This shaft runs in a 1 kW servo motor that drives a robot joint through a spur pinion. Fifty are needed a year. Positions are from the motor's mounting face; plus is toward the gears.

- Pinion: 14 mm bore with a 5 mm keyway, from +19 to +32. It is pressed on.
- Lip seal for 20 mm, from −3 to +3.
- Front bearing 20 x 42 x 12, from −16 to −4; it locates the shaft.
- Magnet rotor: 22.04 mm bore, from −79 to −27, bonded.
- Brake hub: 12.04 mm bore with a 4 mm keyway, from −99 to −89.
- Brake's front plate, which stands still: 19 mm bore, from −92 to −89.
- Rear bearing 10 x 26 x 8, from −119 to −111; its outer ring floats.
- Resolver rotor: 6.04 mm bore, from −133 to −122.5.

Torque is 3.2 N m, with peaks of 9.6 N m. The tooth force peaks at 680 N in the pinion's middle. Speed reaches 4,700 rpm.

Everything slides on from one end or the other, so the diameters step down both ways from a single 25 mm collar at −16 to −27. The front bearing seats against its front face and the rotor against its back.

The worst bending is at the front bearing: 680 N x 35.5 mm = 24 N m on 20 mm diameter, or 31 MPa. Torsion at the pinion seat is about 18 MPa before the keyway. 42CrMo4 bar carries that with a wide margin and needs no hardening for strength. The seal's lip is another matter: it runs at 4.9 m/s and would wear a groove in soft steel. I turn the shaft, 165 mm long, mill two key seats, and induction-harden the seal's track, from −3 to +3, to 55 HRC. Then the track is plunge-ground, and the pinion and bearing seats are ground to size, the bearings' to k5.

The pinion seat is 14.035 mm, so the pinion grips by 0.035 mm and runs true, with the key as the positive drive. The 22 mm rotor seat runs on to −87, and an 18 mm step from there to −89 stops the brake hub. If the seat itself ran to −89, its shoulder would rub on the brake's fixed plate: both faces would lie at −89, and the shoulder would be 21.4 mm across where the plate's bore is 19 mm. The step is 0.5 mm smaller than that bore all round, and the seat ends 2 mm short of the plate. Then come 12 mm for the hub, 10 mm for the rear bearing and 6 mm for the resolver. Small chamfers lead each part on, except the seal: its lip wants a lead-in from about 18 mm, and the chamfer at +19 starts at 19.4 mm, so the seal goes on over a thin assembly sleeve.

CAD program (CadQuery, mm):

```python
"""Large motor shaft."""

import cadquery as cq

BEARINGS = {"6000": (10, 26, 8), "6004": (20, 42, 12)}
KEYS = {12: (4, 2.5, 1.8), 14: (5, 3, 2.3)}  # DIN 6885 by shaft, smaller on the tube: width, depth in the shaft, depth in the hub
PINION_PRESS = 0.0025  # of the diameter, between ground faces
SHIELD_SPIGOT = 4
SHIELD_T = 18
WINDING_L = 8
WINDING_GAP = 3
RESOLVER = (21, 11, 6)  # size 08: outside, width, bore

# Large
seat = -86
gear = (-54, -66)
stack = 68
motor_front = 16
motor_end = 14
bearings = ("6004", "6000")
brake_size = (68, 22)


def half_section(profile):
    """Corners (diameter, z) or (diameter, z, chamfer) of a turned piece, as points (radius, z)."""
    points, section = [cq.Vector(p[0] / 2, p[1]) for p in profile], []
    for k, (corner, here) in enumerate(zip(profile, points)):
        ends = [here + (points[j % len(points)] - here).normalized() * corner[2] for j in (k - 1, k + 1)] if len(corner) > 2 else [here]
        section += [(p.x, p.y) for p in ends]
    return section


def key_seat(d, middle, length):
    width, depth, _ = KEYS[d]
    plane = cq.Plane(origin=(d / 2 - depth, 0, middle), xDir=(0, 0, 1), normal=(1, 0, 0))
    return cq.Workplane(plane).slot2D(length, width).extrude(d)


# From the motor's face.
step, tip = gear[1] - seat - 1, gear[0] - seat
pinion_seat = round(motor_end * (1 + PINION_PRESS), 3)
pinion_key = (step + tip) / 2, tip - step - 3  # Middle and length.

stator = -motor_front - WINDING_GAP
rotor = stator - WINDING_L
brake = stator - stack - 2 - brake_size[1]
back = brake - SHIELD_SPIGOT - SHIELD_T
front, rear = BEARINGS[bearings[0]][0], BEARINGS[bearings[1]][0]
rotor_seat = front + 2
brake_seat = rear + 2
brake_key = brake + brake_size[1] - 5, 8
hub_stop = brake + brake_size[1]  # a narrower step stops the brake's hub here, and keeps the rotor's seat 2 mm off the brake's fixed plate

motor_shaft_profile = [
    (0, tip), (pinion_seat, tip, 0.4), (pinion_seat, step),
    (front, step, 0.3), (front, -motor_front),
    (front + 5, -motor_front), (front + 5, rotor),
    (rotor_seat, rotor), (rotor_seat, hub_stop + 2, 0.3),
    (brake_seat + 6, hub_stop + 2), (brake_seat + 6, hub_stop),
    (brake_seat, hub_stop), (brake_seat, brake, 0.3),
    (rear, brake), (rear, back + RESOLVER[1], 0.3),
    (RESOLVER[2], back + RESOLVER[1]), (RESOLVER[2], back, 0.4), (0, back),
]

shaft = (
    cq.Workplane("XZ")
    .polyline(half_section(motor_shaft_profile))
    .close()
    .revolve(360, (0, 0, 0), (0, 1, 0))
    .cut(key_seat(motor_end, *pinion_key))
    .cut(key_seat(brake_seat, *brake_key))
)

result = shaft
```
